Please design the fixed core of a drone's outrunner motor. It carries the wound stator and both bearings, and stands on the motor pod.

Heights are from the pod's top:
- **Pod:** a 22.05 mm recess, 1.8 mm deep; four M4 screws on a 30 mm circle, reaching up 6.1 mm; a 10 mm hole for the phase leads, 26.5 mm from the axis and 45° from the nearest screw.
- **Stator:** bore 38 mm, from 8 to 23 mm, bonded on. Its windings hang 3.5 mm lower, and are 42.4 mm across inside.
- **Bearings:** two 698 (8 × 19 × 6 mm), at 4 to 10 and 21 to 27 mm. A sleeve, 11 mm across and 11 ±0.02 mm long, turns between their inner rings.
- **Rotor:** a 70 mm ring turns above 5 mm, and its floor is at 29 mm.

The rotor lifts with 61 N and reacts 1.7 N m. The stator's heat must leave through this part. Mass counts. Yearly need: 900.

Heat and mass both point to aluminium 6061, and the shape is nearly all round, so it is turned from both sides, then drilled and tapped from below; only the upper chamfers of the flange's holes are cut from above.

The bearings sit in 18.99 mm seats against shoulders with a 16.5 mm bore, which clears the sleeve. Lift pushes the lower bearing up against its shoulder, so 61 N goes straight into metal. The shoulders are 11 mm apart, each held to ±0.02 mm, so that clamping the inner rings doesn't load the balls.

A 37.94 mm spigot centres the stator, and a 22 mm pilot centres the base in the pod. The 64 mm flange is 3 mm thick and stays 1.5 mm below the windings. It has six 8 mm holes; one passes the phase leads and the other five only take out mass, since the pod closes them from below. Sharp edges could cut the leads' insulation as the motor shakes, so all six have a 0.5 mm chamfer at both ends; the base can then be fitted either way round, half a turn apart.

The hub under the stator is 40 mm across. It clears the windings by 1.2 mm at the side and leaves the stator a 1 mm ledge. A 42 mm hub would clear them by only 0.2 mm, and coils vary by more than that.

Four blind 6 mm holes between the M4 threads take out mass. They leave 1.5 mm of wall under the stator.

The model, in CadQuery:

```python
"""Motor base."""

import math
import cadquery as cq

CORE = {2.5: 2.05, 3: 2.5, 4: 3.3}
LEAD_IN, EDGE = 0.5, 0.3
STACK_BORE = 38
STACK_Z = (8, 23)
BASE_D, BASE_T, BASE_HUB, BASE_NECK, BASE_TOP, PILOT_D, PILOT_L = 64, 3, 40, 24, 27, 22, 1.5
BASE_PCD, BASE_TAP, BASE_DRILL, BASE_LIGHT, PHASE_R, PHASE_HOLE = 30, 7.5, 10.5, 6, 26.5, 8
BEARING_D = 19
BEARING_W = 6
BEARING_SHOULDER = 16.5
BEARING_Z, BEARING_SEAT = (4, BASE_TOP - BEARING_W), BEARING_D - 0.01
SPIGOT_D = STACK_BORE - 0.06
BASE_LIGHT_L = 20


def polar(r, angle):
    return r * math.cos(math.radians(angle)), r * math.sin(math.radians(angle))


def ring_of(d, count, start=0):
    return [polar(d / 2, start + 360 * k / count) for k in range(count)]


def turned(*points):
    """A round piece from its half section (r, z)."""
    return cq.Workplane("XZ").polyline(points).close().revolve(360, (0, 0, 0), (0, 1, 0))


def drilled(d, depth):
    """A blind hole from z = 0 upward, with the drill's point."""
    return turned((0, 0), (d / 2, 0), (d / 2, depth), (0, depth + d / 2 * math.tan(math.radians(20))))


def tapped(d, length, depth):
    """A blind tapped hole from z = 0 upward."""
    return drilled(CORE[d], depth).union(cq.Workplane("XY").circle(d / 2).extrude(length))


def placed(tool, points):
    """Copies of a tool at the points."""
    return cq.Workplane("XY").pushPoints(points).eachpoint(lambda loc: tool.val().moved(loc))


MOTOR_SCREWS = ring_of(BASE_PCD, 4, 45)
BASE_VENTS = ring_of(2 * PHASE_R, 6)
BASE_LIGHTS = ring_of(BASE_PCD - 1, 4)

seat, shoulder, spigot = BEARING_SEAT / 2, BEARING_SHOULDER / 2, SPIGOT_D / 2
low, high, c = BEARING_Z[0] + BEARING_W, BEARING_Z[1], EDGE

# Seats for two 698 bearings
base = turned((seat + c, -PILOT_L), (PILOT_D / 2 - c, -PILOT_L), (PILOT_D / 2, c - PILOT_L), (PILOT_D / 2, 0), (BASE_D / 2, 0),
              (BASE_D / 2, BASE_T - LEAD_IN), (BASE_D / 2 - LEAD_IN, BASE_T), (BASE_HUB / 2, BASE_T), (BASE_HUB / 2, STACK_Z[0]),
              (spigot, STACK_Z[0]), (spigot, STACK_Z[1] - LEAD_IN), (spigot - LEAD_IN, STACK_Z[1]), (BASE_NECK / 2, STACK_Z[1]),
              (BASE_NECK / 2, BASE_TOP), (seat + c, BASE_TOP), (seat, BASE_TOP - c), (seat, high), (shoulder, high),
              (shoulder, low), (seat, low), (seat, c - PILOT_L))
base = base.cut(cq.Workplane("XY").pushPoints(BASE_VENTS).circle(PHASE_HOLE / 2).extrude(BASE_T))
# No sharp edge touches the phase leads
base = base.edges(cq.selectors.RadiusNthSelector(0)).chamfer(LEAD_IN)
base = base.cut(placed(tapped(4, BASE_TAP, BASE_DRILL), MOTOR_SCREWS))
base = base.cut(placed(drilled(BASE_LIGHT, BASE_LIGHT_L), BASE_LIGHTS))

result = base
```
